A glass vapour tube runs through the hollow spindle of a rotary evaporator. This part grips it there, and lets it go by hand for cleaning. Depths are from the spindle's flask-side end, inward.

- Tube: 22 mm across. It has a groove 0.5 mm deep from 1 to 5 mm depth, with sloped ends and a 3 mm floor.
- Spindle: a taper, 29 mm across at the end and 24.4 mm at 16 mm depth. From there the bore narrows faster, to 22.8 mm at 18 mm depth.
- A hand nut on the spindle pushes inward with a flat face. It starts 2 mm outside the end and can go 1.4 mm inward, where it meets the machine's housing.
- The grip must carry 0.675 N·m of drive torque. Vacuum draws the tube inward with 38 N.
- The part must stay on the tube when both are pulled out.
- Acetone and ethanol may reach it, and the tube gets warm.
- One per machine, 3,000 machines a year.

The nut's push has to become an even grip on glass. A slit sleeve with the spindle's own taper does that: pushed inward, it closes round the tube.

The taper closes it by 0.144 mm in radius for each millimetre. The nut's full 1.4 mm gives 0.20 mm, which shortens the circumference by 2π x 0.20 = 1.3 mm. The slit is at least 2 mm wide, so it never shuts before the tube is held.

The sleeve's thin end stops at 14 mm depth, so the nut's full travel takes it to 15.4 mm, still within the taper. A sleeve that filled the taper to 16 mm depth would go straight into the steeper bore, which closes by 0.4 mm in radius for each millimetre. On a tube 0.2 mm under size its thin end would pinch the glass after 0.5 mm, while the rest needs 0.7 mm to grip.

Drive torque asks for 675 / 11 = 61 N of friction on the tube. Vacuum pulls the tube the way the taper narrows, so it tightens the grip.

Inside, a bead fits the tube's groove. The slit lets the sleeve spring open over the 22 mm tube until the bead clicks in, and then the two come out together.

I mould it in PPS with 40% glass, which stands acetone, ethanol and the warmth. The slit and the thin end of the bore are drafted so that the core comes out.

The part in build123d (millimetres):

```python
"""Clamping sleeve. Z runs along the tube toward the flask; the spindle's flask-side end is at z = 44, so depth is 44 - z."""

from build123d import *

CUT = Mode.SUBTRACT
TUBE_R = 11


def outline(points):
    """A face through points: (x, y, R) rounds that corner, (x, y, xm, ym) arrives by an arc through (xm, ym)."""
    with BuildSketch(mode=Mode.PRIVATE) as sketch:
        with BuildLine():
            for a, b in zip(points, points[1:] + points[:1]):
                ThreePointArc(a[:2], b[2:], b[:2]) if len(b) == 4 else Line(a[:2], b[:2])
        make_face()
        for x, y, radius in (p for p in points if len(p) == 3):
            fillet(sketch.vertices().sort_by_distance((x, y, 0))[0], radius)
    face = sketch.sketch.face()
    return face if face.normal_at().Z > 0 else -face


def rect(x0, x1, y0, y1, *radius):
    return [(x0, y0, *radius), (x1, y0, *radius), (x1, y1, *radius), (x0, y1, *radius)]


def prism(shape, z0, z1, taper=0, plane=Plane.XY, mode=Mode.ADD):
    face = plane.offset(z0) * (outline(shape) if isinstance(shape, list) else shape)
    extrude(face if z1 > z0 else -face, abs(z1 - z0), taper=taper, mode=mode)


def turned(profile, place=Location(), mode=Mode.ADD):
    add(place * Solid.revolve(Plane.XZ * outline(profile), 360, Axis.Z), mode=mode)


TUBE_GROOVE = [(TUBE_R, 39), (TUBE_R - 0.5, 39.5), (TUBE_R - 0.5, 42.5), (TUBE_R, 43)]  # the sleeve's bead clicks in here

with BuildPart() as sleeve:
    # The thin end stops 2 mm short of the spindle's steeper bore, and the nut pushes it in by 1.4 mm at most
    turned([(TUBE_R + 0.1, 30), (12.4875, 30), (14.5, 44), (14.4, 46), (TUBE_R, 46), *TUBE_GROOVE[::-1]])
    prism(rect(-16, -9, -1, 1), 44, 30, -1, mode=CUT)
    prism(rect(-16, -9, -1, 1), 44, 46, mode=CUT)

result = sleeve.part
```
